The first link of a demolition arm has two side plates, 9.5 mm thick, 130 mm high and 95 mm apart. Design the plate that joins them along their edges. There is one near each edge, so two a machine and 300 a year.

Along the link, from its first pin: 60 mm pivot tubes cross it at 0 and 570. Two cross plates stand between the joining plates, at 56 to 62 and at 508 to 514, and are welded to them. The outer faces of the two joining plates lie 118 mm apart, each 6 mm inside the side plates' edges.

The slew brake can twist the link with 4.8 kNm while the tool is jammed. The breaker shakes everything.

Twist is the load that matters. Two side plates that twist on their own would see about 600 MPa. Closed into a box, they enclose some 104 × 112 mm between the middles of the walls. The shear flow is then 4.8 kNm / (2 × 11,660 mm²) = 206 N/mm, which is 32 MPa in a 6.35 mm plate. That leaves a wide margin for fatigue at the welds.

So it is a plain rectangle, 470 × 95 × 6.35 mm, laser-cut from S355 like the sides it is welded to. It fills the 95 mm between them and sets their distance during welding.

It runs from 50 to 520 mm. That is 6 mm past each cross plate, for the weld's outer bead, and 20 mm short of the pivot tubes, so nothing has to be fitted against a round. It has no holes, and both pieces are the same.

The model, in FreeCAD:

```python
"""Arm 1 web."""

import FreeCAD as App
import Part
from FreeCAD import Vector

T6 = 6.35
ARM_1_IN = 47.5
ARM_1_BOX = (50, 520)

x0, x1 = ARM_1_BOX
result = Part.makeBox(x1 - x0, 2 * ARM_1_IN, T6, Vector(x0, -ARM_1_IN, 0))
Part.show(result)
```
